The wire from the earth electrode ends inside a steel meter box and has to be bonded to its back wall. Design the terminal for it; 20,000 a year.

Datum: the point on the wall midway between two M5 studs, which stand 14 to the left and right. Their nuts sit on washers 11 across. The wire is 8 to 2 AWG, up to about 7.5 in diameter, and runs vertically past the studs. It is clamped from the front with a screwdriver or key, at 5.6 N m. The terminal bears on bare steel and must keep a low resistance in damp air. The wire must not be able to escape sideways when the clamp is slack.

A closed passage keeps the wire in, and a wide foot gives contact with the wall. Both are the same section all along, so the terminal is a 22 length sawn from a hollow 6061-T6 extrusion, then drilled, tapped and tinned.

The foot is 40 wide and 7 thick, with 5.5 holes over the studs. The box above it is 14 wide, so the stud washers clear its sides by 1.5.

The passage is 8 x 8, for wire up to 7.5. Above it the roof is 7 thick, which gives an M6 clamp screw more than one diameter of thread.

At 5.6 N m the screw presses with 5.6 / (0.2 x 0.006) = 4.7 kN. The two side walls, each 3 x 22, carry that at about 35 MPa, far below yield.

The model, in FreeCAD:

```python
"""Earth lug."""

import FreeCAD as App
import Part
from FreeCAD import Vector

M5_CLEAR = 5.5
EARTH = (14, 22)
EARTH_L = 22
EARTH_WAY = 8
EARTH_FOOT = (40, 7)
EARTH_STUDS = [(-14, 0), (14, 0)]


def rounded_bar(width, height, radius, z=0):
    """A bar along Y, centred on X and Y, with its long edges rounded."""
    bar = Part.makeBox(width, EARTH_L, height, Vector(-width / 2, -EARTH_L / 2, z))
    long_edges = [e for e in bar.Edges if e.BoundBox.YLength > EARTH_L / 2]
    return bar.makeFillet(radius, long_edges)


lug = rounded_bar(*EARTH, 1.5).fuse(rounded_bar(*EARTH_FOOT, 0.5)).removeSplitter()
lug = lug.cut(rounded_bar(EARTH_WAY, EARTH_WAY, 1.5, EARTH_FOOT[1]))

for x, y in EARTH_STUDS:
    lug = lug.cut(Part.makeCylinder(M5_CLEAR / 2, EARTH_FOOT[1], Vector(x, y, 0)))
lug = lug.cut(Part.makeCylinder(3, 10, Vector(0, 0, EARTH[1] - 10)))

result = lug.removeSplitter()
Part.show(result)
```
